A rover's leg hangs on a mount screwed to the hull's thin side. A frame stiffens the side on one end of the mount; this piece does so on the other.

Requirements:
- The side is 1.5 mm aluminium sheet, welded into a hull that floats.
- Measured from the inside of the floor, the leg's axis is 42.5 mm up and the underside of the deck rim 84.3 mm up.
- Frame and stiffener stand 57 mm apart along the hull.
- Floor and side meet in an inside bend of radius 1.5 mm. Bilge water must be able to run past.
- A servo crosses over the piece, 35 mm inboard of the side.
- A 100 N knock at the wheel, 141 mm outboard, puts 14 N m into the side.
- The side must not be softened by heat near the mount's screws.
- Quantity: four a year.

The side bends easily because it is thin, so the lightest stiffener is a plate standing on edge against it. I cut it from the same 1.5 mm 5052-H32 as the hull, which welds to it without trouble, and leave it flat.

It is 16 mm deep. Its second moment is 1.5 x 16³ / 12 = 512 mm⁴, against 16 mm⁴ for the 57 mm strip of side that it backs. That depth still leaves 19 mm to the servo.

The plate is 84.3 mm high, to reach from floor to rim. It is welded at head and foot only, so the side keeps its temper round the screws. With the welds alone it would only touch the side between them. A knock's 14 N m pushes one half of the side onto the plate and pulls the other half off it, where the sheet's own 16 mm⁴ would be left alone. So after welding I also bond its outboard edge to the side, with a 5 mm fillet of toughened epoxy on the face away from the mount, from the top of the cut corner up to the rim. Plate and side are abraded and degreased there first. The mount's screws stand 35 mm apart in height, so the knock pulls with 14 / 0.035 = 400 N. If this plate took all of it, the fillet below the leg's axis, 38 mm long and 5 mm wide, would bear 400 / 190 = 2.1 MPa. Toughened epoxy holds some 20 MPa on aluminium, which leaves room for peel at the fillet's edge. The lower outboard corner is cut off by 4 mm, which clears the hull's bend and lets water through.

CAD program (CadQuery, mm):

```python
"""Hip rib, drawn lying flat: y runs up from the inside of the floor, and x = 0 is the inside of the hull's side.
Names that end in _Z are heights above the ground."""

import cadquery as cq

HULL_T = 1.5
PLATE_T = 3
FLOOR_Z = 136
DECK_Z = 230
BILGE_Z = FLOOR_Z + HULL_T
DECK_T = 3
FILM_T = 0.2
DECK_STOP = (3, 6, 2)
DECK_UNDER_Z = DECK_Z - FILM_T - DECK_T
RIM_TOP_Z = DECK_UNDER_Z - DECK_STOP[2]
LIMBER = 4
RIB_W = 16

top_z = RIM_TOP_Z - PLATE_T

# After welding, the edge at x = 0 is bonded to the side above the cut corner, with a 5 mm fillet of toughened epoxy.
plate = (
    cq.Workplane("XY", origin=(-RIB_W, 0, 0))
    .box(RIB_W, top_z - BILGE_Z, HULL_T, centered=False)
    .edges("|Z and >X and <Y")
    .chamfer(LIMBER)
)

result = plate
```
